At the tip of a lift arm, two steel cheeks stand 88.9 mm apart, with the hoisting rope hanging midway between them. Just outboard of the rope we need a small carrier for the handle's cable. An M12 × 1 panel socket points down from it, 20 mm outboard of the rope and 28 mm to one side; its threaded tail is 6.5 mm long. A terminal box, 24 mm deep and 80 mm wide, stands on top over that tail and is held from below by two M4 screws 18 mm apart. The tip pulley's rim reaches 6 mm outboard of the rope and must run free. Loads are only plugging forces, since the cable's weight hangs elsewhere. 300 a year.

A flat strip across the cheeks does the whole job. It is laser-cut from S355 so that it can be welded to them.

The strip is 88.9 mm long to fill the gap and 24 mm wide to match the box, whose gasket then has metal under its full depth. Centred 20 mm outboard of the rope, its inner edge is 8 mm from the rope's centre and clear of the pulley.

Thickness follows from the socket. At 4.76 mm the plate gives the M12 × 1 thread more than four turns and still lets the 6.5 mm tail show above it, inside the box, for its wires. Tapping the plate saves a nut that would need space under the box.

The box's screws pass through plain 4.5 mm holes, 9 mm to each side of the middle. Thread and holes are made after welding, so heat cannot distort the thread.

The part in CadQuery (millimetres):

```python
"""Socket plate. Welded from below: the terminal box stands on it."""

import cadquery as cq

PLATE_5 = 4.76
TUBE_W = 88.9
SOCKET_PLATE_W, SOCKET_Y = 24, 28
TIP_BOX_SCREW_SPACING = 18
CLEARANCE = {3: 3.4, 4: 4.5, 5: 5.5, 6: 6.6, 8: 9, 10: 11, 12: 13.5}

TIP_BOX_SCREWS = [(0, -TIP_BOX_SCREW_SPACING / 2), (0, TIP_BOX_SCREW_SPACING / 2)]

plate = (
    cq.Workplane("XY")
    .rect(SOCKET_PLATE_W, TUBE_W)
    .extrude(PLATE_5)
    .faces(">Z")
    .workplane(origin=(0, 0, PLATE_5))
    .pushPoints([(0, SOCKET_Y)])
    .hole(12)  # M12 x 1
    .faces(">Z")
    .workplane(origin=(0, 0, PLATE_5))
    .pushPoints(TIP_BOX_SCREWS)
    .hole(CLEARANCE[4])
)

result = plate
```
